A small drone's tilting camera bracket hinges on this root, which is bolted to the airframe's lower plate. Datum: on the plate's top under the hinge, x toward the aircraft's middle, mm.

- Plate: its front edge is at x = 17, so the fingers can swing down ahead of it. It has two slots 4 wide along x, from x = 22 to 50 at y = ±16.5; M3 bolts pass through them at x = 25.
- Hinge: M3 bolt along y at z = 5. The bracket's fork has a 6.3 gap and fingers 3 thick.
- Stops for the fingers: a face at z = 4 from x = 6 to 9 (15° up), and an edge at x = 6, z = 0 (56° down).
- A marker's foot lies on top, on the bolt at y = −16.5. It has 2.4 mm pegs, 1.4 long, at (32.5, −19.2) and (19.4, −14.4), which must keep its angle.
- Camera and bracket put about 0.1 N m on the hinge.
- Ten a year.

Both stops can be faces of one flat plate. At 4 mm thick, with its front edge at x = 6, its top stops the fingers at 15° up and its lower edge at 56° down. I print it in PETG on the face that lies on the airframe, so that face comes out flat and the knuckle grows upward from it.

The plate is 46 mm wide, which carries both bolts with material round them. The knuckle is 6 mm wide in the 6.3 mm fork, so the hinge bolt can draw the fingers shut and clamp the tilt by friction. It is 10 mm across with a 3.4 mm hole, and its back slopes down into the plate.

The marker's pegs need care, because printed distances vary. One goes into a 2.6 mm round hole, the other into a slot 2.6 × 3.6 mm in line with both. The slot takes up the error in distance and still keeps the angle.

The part in build123d (millimetres):

```python
"""Bracket root. Origin under the hinge, on the lower plate's top."""

from math import cos, radians, sin
from build123d import *

M3_CLEAR = 3.4
TAB_SLOT_Y, TAB_BOLT_X = 16.5, 81
TAB_BOLTS = [(TAB_BOLT_X, -TAB_SLOT_Y), (-TAB_BOLT_X, -TAB_SLOT_Y), (-TAB_BOLT_X, TAB_SLOT_Y)]
HINGE_X = -106
HINGE_R = 5
KNUCKLE_W = 6
ROOT_PLATE_T = 4
PITCH = 8
FOOT_ANGLES = (45, 160)
FOOT_PEGS = (-PITCH, 6)
FOOT_PEG_HOLE = 2.6
FOOT_PEG_SLOT = 3.6  # in the printed root one peg has a slot, in line with both: it takes up their distance and keeps the angle


def turned(x, y, angle):
    a = radians(angle)
    return x * cos(a) - y * sin(a), x * sin(a) + y * cos(a)


def outline(points, radius=0):
    """A polygon, its corners rounded."""
    area = sum(a[0] * b[1] - b[0] * a[1] for a, b in zip(points, [*points[1:], points[0]]))
    with BuildSketch(mode=Mode.PRIVATE) as sketch:
        Polygon(*(points if area > 0 else points[::-1]), align=None)
        if radius:
            fillet(sketch.vertices(), radius)
    return sketch.sketch


PEG_HOLES = [[tuple(Vector(bolt) + Vector(turned(r, 0, a)))[:2] for r in FOOT_PEGS] for bolt, a in zip(TAB_BOLTS, FOOT_ANGLES)]  # in the lower plate, in the bracket's root

bolt, back = -TAB_BOLT_X - HINGE_X, -70 - HINGE_X
slot, hole = [(x - HINGE_X, y) for x, y in PEG_HOLES[1]]
with BuildPart() as root:
    with BuildSketch():
        add(outline([(HINGE_R + 1, -16), (16, -23), (back, -23), (back, 23), (16, 23), (HINGE_R + 1, 16)], 3))
        with Locations((bolt, TAB_SLOT_Y), (bolt, -TAB_SLOT_Y)):
            Circle(M3_CLEAR / 2, mode=Mode.SUBTRACT)
        with Locations(slot):
            SlotOverall(FOOT_PEG_SLOT, FOOT_PEG_HOLE, rotation=FOOT_ANGLES[1], mode=Mode.SUBTRACT)
        with Locations(hole):
            Circle(FOOT_PEG_HOLE / 2, mode=Mode.SUBTRACT)
    extrude(amount=ROOT_PLATE_T)
    with BuildSketch(Plane.XZ):
        with Locations((0, HINGE_R)):
            Circle(HINGE_R)
        add(outline([(-2, 0), (20, 0), (20, ROOT_PLATE_T), (1.5, 2 * HINGE_R - 0.3), (-4.5, 2.8)]))
        with Locations((0, HINGE_R)):
            Circle(M3_CLEAR / 2, mode=Mode.SUBTRACT)
    extrude(amount=KNUCKLE_W / 2, both=True)

result = root.part
```
